Two equal motors in a robot's hand are joined back to back. This is the inner half of the joint between them.

- Datum: z = 0 on the first motor's rear face, z toward the second motor.
- First motor: 46 mm across; four M3 threads on a 38.5 mm circle at 45°, starting 2 mm inside the face.
- Outer half, already fixed to the second motor: its open end at z = 3.5, its floor at z = 13.5. Its bore is 26.2 mm round with two flats 22.2 mm apart, facing 0° and 180°. It has pockets, 6.2 mm wide, in line with the four threads.
- Four M3x10 countersunk screws come in radially through the outer half at z = 8.5, at 0°, 66°, 114° and 180°; their heads are flush at radius 17.5.
- Peak torque is 6 N m either way, with 0.9 N m of bending.
- The joint is opened for repairs. 200 a year.

The joint closes over its own motor screws, so this half must be fixed first and then receive the other. It is a 46 mm flange, 3.5 mm thick, with a boss on it.

The flange fills the space up to the outer half, which then seats on it face to face and takes the bending over a wide ring. At 6 N m its four screws see 6,000 / (4 x 19.25) = 78 N each. Their heads lie in the other half's pockets.

The boss is 26 mm round with flats 22 mm apart, 0.1 mm free on each side. Each flat is nearly 14 mm wide and helps carry the torque, so it doesn't rest on the radial screws alone. The boss ends 0.2 mm short of the floor, so that the flange seats first.

Threads cut in plastic would wear with each repair. Four radial holes, 4 mm across and 6.5 mm deep, take heat-set M3 inserts. I print it solid in PETG, flange down, and it needs no support.

CAD program (CadQuery, mm):

```python
"""Coupling boss. z = 0 lies against the first motor's rear face."""

import math
import cadquery as cq

FIT = 0.2                                # between the boss's end and the outer half's floor
CLEAR = {2: 2.4, 2.5: 2.9, 3: 3.4, 4: 4.5, 5: 5.5}
INSERT_DEPTH = 6.5
REAR_PCD = 38.5
SMALL_D = 46
COUPLING = 17
COUPLING_FLANGE = 3.5
COUPLING_BOSS_D = 26
COUPLING_FLATS = 22
COUPLING_SCREWS = {66: COUPLING_BOSS_D / 2 - 0.2, 114: COUPLING_BOSS_D / 2 - 0.2, 0: COUPLING_FLATS / 2, 180: COUPLING_FLATS / 2}  # angle: the face of its insert


def radial(angle, z=0):
    """The plane through the axis whose normal points outward at that angle."""
    a = math.radians(angle)
    return cq.Plane(origin=(0, 0, z), xDir=(0, 0, 1), normal=(math.cos(a), math.sin(a), 0))


flange = (
    cq.Workplane("XY")
    .circle(SMALL_D / 2)
    .extrude(COUPLING_FLANGE)
    .faces("|Z")
    .edges()
    .chamfer(0.4)
)

boss = (
    cq.Workplane("XY")
    .workplane(offset=COUPLING_FLANGE)
    .circle(COUPLING_BOSS_D / 2)
    .extrude(COUPLING - 2 * COUPLING_FLANGE - FIT)
    .intersect(cq.Workplane("XY").box(COUPLING_FLATS, 2 * COUPLING_BOSS_D, 2 * COUPLING))
    .faces(">Z")
    .edges()
    .chamfer(0.5)
)

rear_holes = (
    cq.Workplane("XY")
    .polarArray(REAR_PCD / 2, 45, 360, 4)
    .circle(CLEAR[3] / 2)
    .extrude(COUPLING_FLANGE)
)

part = flange.union(boss).cut(rear_holes)
for angle, face in COUPLING_SCREWS.items():
    depth = face - INSERT_DEPTH
    bore = (
        cq.Workplane(radial(angle, COUPLING / 2))
        .workplane(offset=depth)
        .circle(4 / 2)
        .extrude(COUPLING_BOSS_D / 2 - depth)
    )
    part = part.cut(bore)

result = part
```
